Please design the nose body of a small canard aircraft; 40 a year. Datum: fuselage axis, x aft from the lens, z up.

Outside: a round, fair body of radius 16 at x 3, 37.5 at x 100, 50.5 at x 180, running on to 59 at x 270. It ends at x 225, where the next shell's 10 long spigot enters, 1.3 under the outline. That has M3 threads at x 219.5, at 0, 155 and 205 degrees from the top, 3.5 below the outline. Each thread stands square to the skin in a slot through the spigot, 9.4 wide, open to the front and ending 4.7 behind the thread's axis.

It carries:
- camera bezel: 28 mm spigot to x 12, M2 thread below at x 7.5
- canards, tilted 3 degrees nose up about x 128, z 1: 5 mm spar at x 88, 3 mm pins at x 108 from y ±22 outward, 3 mm turning shaft at x 128
- landing-gear block, on a face at x 143: M3 screws at y ±35, z -9 and y ±21, z -29
- 5 mm turning leg through the belly, from x 108.5, z -168.5, leaning 19 degrees aft

The shaft's lever has a set screw at y -15.5, reached from below. Touchdown puts 22 N on the wheel.

At 40 a year a mould for this many cross bores and bosses would never pay, so the shell is sintered in PA12. It is printed standing on end, which keeps its sections round.

The skin is 1.1 thick. A ring at x 62 stiffens the front, and an 11 deep frame at x 143 takes the gear block. Its four brass inserts sit in 8 mm bosses, each with a 2 mm rib out to the skin, because the leg's long lever pulls on them at touchdown.

A sleeve right across the nose holds the canard spar in a 5.2 bore, so lift passes from side to side without bending the skin. The pins have 3.2 bores in 7 mm bosses. The parts that turn get more room: 3.6 for the shaft and 5.6 for the leg. A 4 mm hole in the belly lets a key reach the lever's set screw.

At the rear seam, pads 3.5 thick take countersunk M3 heads flush. They also drop into the spigot and key the shell against turning.

The part in build123d (millimetres):

```python
"""Nose shell."""

from functools import cache
from build123d import *

SKIN = 1.1
FRAME_T = 1.5
BOND = 0.1
SLIP = 0.2
RUN = 0.3
LEAD_IN = 0.4
M3_INSERT = 4
M3_BOSS = 8
M3_DEPTH = 6
M2_CLEAR = 2.4
M2_BOSS = 7
M2_DEPTH = 4.5
HULL = [(3, 16), (100, 37.5), (180, 50.5), (270, 59), (370, 62.5), (480, 58.5), (580, 49.5), (680, 35), (761.5, 17)]
NOSE_X = HULL[0][0]
NOSE_SEAM = 225
LAP = 10
FRAME_DEPTH = 6
NOSE_LAP = dict(seam=NOSE_SEAM, toward=-1, angles=(0, 155, 205), d=3, pad=(9, 3.5), insert=(M3_INSERT, M3_DEPTH))
LAP_SCREW = 5.5
LAP_PAD_L = 9
SUNK_HEAD = 2.24
NOSE_FRAME = 62
BEZEL_SPIGOT = 28
BEZEL_L = 12
BEZEL_SCREW_X, BEZEL_SCREW_R, BEZEL_SCREW_HEAD = 7.5, 16.5, 4.5  # one countersunk M2 under the chin holds and clocks the camera
CANARD = dict(x=55, sweep=0.06, chord=122, taper=0.23, thick=0.12, z=1)
CANARD_INCIDENCE = 3  # nose up about the elevators' hinge, so that the canards stall before the wing
SLEEVE = 1.1
PIN_D = 3
PIN_L = 36
CANARD_PIN = (108, 40)
CANARD_SPAR_X = 88
CANARD_SPAR_D = 5
ELEVATOR = dict(plan=CANARD, x=128, y=54, sweep=0, length=124, gap=0.8)
JOINER_D = 3
SERVO_TOP = 15
LEVER_H = 7
SET_SCREW_WAY = 4
ELEVATOR_SERVO = (200, -27, 10)
NOSE_AXLE = (108.5, -168.5)
LEG_D = 5
LEG_RAKE = 19
BEARING_UP = (138, 185)
GEAR_FRAME_X = 143
GEAR_FRAME_DEPTH = 11
GEAR_SCREWS = [(side * y, z) for y, z in ((35, -9), (21, -29)) for side in (1, -1)]
GEAR_RIB_L = 16
GEAR_RIB_T = 2
LEG = Pos(NOSE_AXLE[0], 0, NOSE_AXLE[1]) * Rot(0, LEG_RAKE, 0)  # z up the nose leg from its axle
SIDES = (1, -1)  # starboard, port
X = Vector(1, 0, 0)
Z = Vector(0, 0, 1)
FAR = 100  # reaches past any section
LOW = (Align.CENTER, Align.CENTER, Align.MIN)
HIGH = (Align.CENTER, Align.CENTER, Align.MAX)


def place(origin, z_dir, x_dir=None):
    return Location(Plane(origin, x_dir=x_dir, z_dir=z_dir))


def spot(location, x=0.0, y=0.0, z=0.0):
    return (location * Pos(x, y, z)).position


def on_skin(x, angle):
    """On the fuselage's skin, so many degrees round from the top: z out of it, x aft along it."""
    slope = hull_r(x + 0.5) - hull_r(x - 0.5)
    return Rot(-angle, 0, 0) * place((x, 0, hull_r(x)), (-slope, 0, 1), (1, 0, slope))


def lap_screws(lap):
    return [on_skin(lap["seam"] + lap["toward"] * LAP_SCREW, angle) for angle in lap["angles"]]


def rod(d, a, b):
    a, b = Vector(a), Vector(b)
    return Solid.make_cylinder(d / 2, (b - a).length, Plane(a, z_dir=b - a))


def turned(points, axis=Axis.Z):
    """A solid of revolution from an outline in the XZ plane."""
    return Solid.revolve(Face(Wire.make_polygon([(x, 0, z) for x, z in points])), 360, axis)


def bore(d, mouth, end, lead=LEAD_IN):
    """A hole with a lead-in chamfer at its mouth."""
    mouth, end = Vector(mouth), Vector(end)
    deep = (end - mouth).length
    return turned([(0, -0.2), (d / 2 + lead + 0.2, -0.2), (d / 2, lead), (d / 2, deep), (0, deep)]).moved(place(mouth, end - mouth))


def insert_hole(at, d, deep):
    return rod(d, spot(at, z=0.2), spot(at, z=-deep))


@cache
def meridian():
    """Points and outward normals along the fuselage's outline."""
    line = Edge.make_spline([(x, 0, r) for x, r in HULL])
    return [(line.position_at(k / 400), line.tangent_at(k / 400).cross(Vector(0, 1, 0))) for k in range(401)]


def hull_r(x, inset=0.0):
    """The fuselage's radius at x, so far under the skin's outside."""
    points = [p - n * inset for p, n in meridian()]
    k = min(max(sum(p.X < x for p in points), 1), len(points) - 1)
    a, b = points[k - 1], points[k]
    return a.Z + (b.Z - a.Z) * (x - a.X) / (b.X - a.X)


def spindle(rows):
    """A solid of revolution about x through rows of (x, radius)."""
    line = Edge.make_spline([(x, 0, r) for x, r in rows])
    corners = [line @ 1, (rows[-1][0], 0, 0), (rows[0][0], 0, 0), line @ 0]
    return Solid.revolve(Face(Wire([line, *(Edge.make_line(a, b) for a, b in zip(corners, corners[1:]))])), 360, Axis.X)


@cache
def hull(x0, x1, inset=0.0):
    """The fuselage's body between two stations."""
    steps = max(round((x1 - x0) / 22), 3)
    return spindle([(x := x0 + (x1 - x0) * k / steps, hull_r(x, inset)) for k in range(steps + 1)])


ELEVATOR_AXIS = Pos(ELEVATOR["x"], 0, CANARD["z"]) * Rot(0, CANARD_INCIDENCE, 0)  # on the centre line: x aft along the canard's chord
CANARD_SET = ELEVATOR_AXIS * Pos(-ELEVATOR["x"], 0, -CANARD["z"])  # the canards are drawn level, and set at their incidence by this
LEVER_SCREW_Y = ELEVATOR_SERVO[1] + SERVO_TOP - LEVER_H / 2
BEZEL_SCREW_AT = place((BEZEL_SCREW_X, 0, -BEZEL_SCREW_R), -Z)
GEAR_INSERTS = [place((GEAR_FRAME_X, y, z), X) for y, z in GEAR_SCREWS]


def ring_frame(x, deep=FRAME_DEPTH):
    r = hull_r(x)
    return turned([(x + a, b) for a, b in ((-FRAME_T / 2, r - deep), (FRAME_T / 2, r - deep), (FRAME_T / 2, r - SKIN / 2),
                                           (-FRAME_T / 2, r - SKIN / 2))], Axis.X)


def lap_pads(lap):
    """Thicken the outer shell under its screws, and key it on the spigot."""
    (w, t), seam = lap["pad"], lap["seam"]
    with BuildPart() as pads:
        with Locations(*lap_screws(lap)):
            Box(LAP_PAD_L, w, t, align=HIGH)
        add(hull(seam - 2 * LAP, seam + 2 * LAP, SKIN / 2), mode=Mode.INTERSECT)
    return pads.part


def lap_holes(lap):
    """Countersunk, so that the heads lie flush."""
    clear, head = (lap["d"] + 2 * SLIP) / 2, SUNK_HEAD * lap["d"] / 2
    hole = turned([(0, 1), (head, 1), (head, -BOND), (clear, clear - head - BOND), (clear, -LAP), (0, -LAP)])
    return [hole.moved(at) for at in lap_screws(lap)]


def shell(x0, x1, outer=0.0, inner=SKIN):
    return hull(x0, x1, outer).cut(hull(x0 - 1, x1 + 1, inner))


def boss_ribs(places, toward, length, t):
    """A radial rib from each boss out to the skin, which trims it; it runs forward (-1) or aft (1) from the boss's face."""
    with BuildPart() as ribs:
        with BuildSketch(*[Plane(at, x_dir=(0, at.Y, at.Z), z_dir=(0, toward * at.Z, -toward * at.Y)) for at in places]):
            Polygon((0, 0), (FAR / 4, 0), (FAR / 4, length), (M3_BOSS, length), (0, M3_DEPTH), align=None)
        extrude(amount=t / 2, both=True)
    return ribs.part


def across(d, x, y0, y1):
    """A rod along y in the chord plane of the canards, as they are set."""
    return rod(d, spot(CANARD_SET, x, y0, CANARD["z"]), spot(CANARD_SET, x, y1, CANARD["z"]))


def set_screw_way(deep):
    """From below to the elevator lever's set screw."""
    return rod(SET_SCREW_WAY, spot(ELEVATOR_AXIS, 0, LEVER_SCREW_Y), spot(ELEVATOR_AXIS, 0, LEVER_SCREW_Y, -deep))


pin_x, pin_y = CANARD_PIN
with BuildPart() as nose:
    add(rod(2 * FAR, (NOSE_X, 0, 0), (BEZEL_L, 0, 0)))  # seat of the bezel
    add(across(CANARD_SPAR_D + SLIP + 2 * SLEEVE, CANARD_SPAR_X, -FAR, FAR))  # canard saddle
    add([across(M2_BOSS, x, side * y, side * FAR)
         for x, y in ((pin_x, pin_y - PIN_L / 2 - 2), (ELEVATOR["x"], hull_r(ELEVATOR["x"]) - 8)) for side in SIDES])
    add([rod(M3_BOSS, spot(at), spot(at, z=-M3_DEPTH - 1)) for at in GEAR_INSERTS])
    add(boss_ribs([spot(at, z=-FRAME_T / 2) for at in GEAR_INSERTS], -1, GEAR_RIB_L, GEAR_RIB_T))
    add(rod(LEG_D + 4, spot(LEG, z=FAR), spot(LEG, z=BEARING_UP[0] - 4)))  # grommet round the nose leg
    add(hull(NOSE_X, NOSE_SEAM, SKIN / 2), mode=Mode.INTERSECT)
    add([shell(NOSE_X, NOSE_SEAM), ring_frame(NOSE_FRAME), ring_frame(GEAR_FRAME_X - FRAME_T / 2, GEAR_FRAME_DEPTH), lap_pads(NOSE_LAP)])
    add(bore(BEZEL_SPIGOT + RUN, (NOSE_X, 0, 0), (BEZEL_L + 1, 0, 0)), mode=Mode.SUBTRACT)
    with Locations(BEZEL_SCREW_AT):
        CounterSinkHole(M2_CLEAR / 2, BEZEL_SCREW_HEAD / 2, M2_DEPTH, 90)
        Cylinder(BEZEL_SCREW_HEAD / 2, M2_DEPTH, align=LOW, mode=Mode.SUBTRACT)
    add([across(CANARD_SPAR_D + SLIP, CANARD_SPAR_X, -FAR, FAR), across(JOINER_D + 2 * RUN, ELEVATOR["x"], -FAR, FAR),
         *(across(PIN_D + SLIP, pin_x, side * (pin_y - PIN_L / 2), side * FAR) for side in SIDES)], mode=Mode.SUBTRACT)
    add([*(insert_hole(at, M3_INSERT, M3_DEPTH) for at in GEAR_INSERTS), *lap_holes(NOSE_LAP), set_screw_way(FAR)], mode=Mode.SUBTRACT)
    add(rod(LEG_D + 2 * RUN, spot(LEG, z=FAR), spot(LEG, z=BEARING_UP[0])), mode=Mode.SUBTRACT)

result = nose.part
```
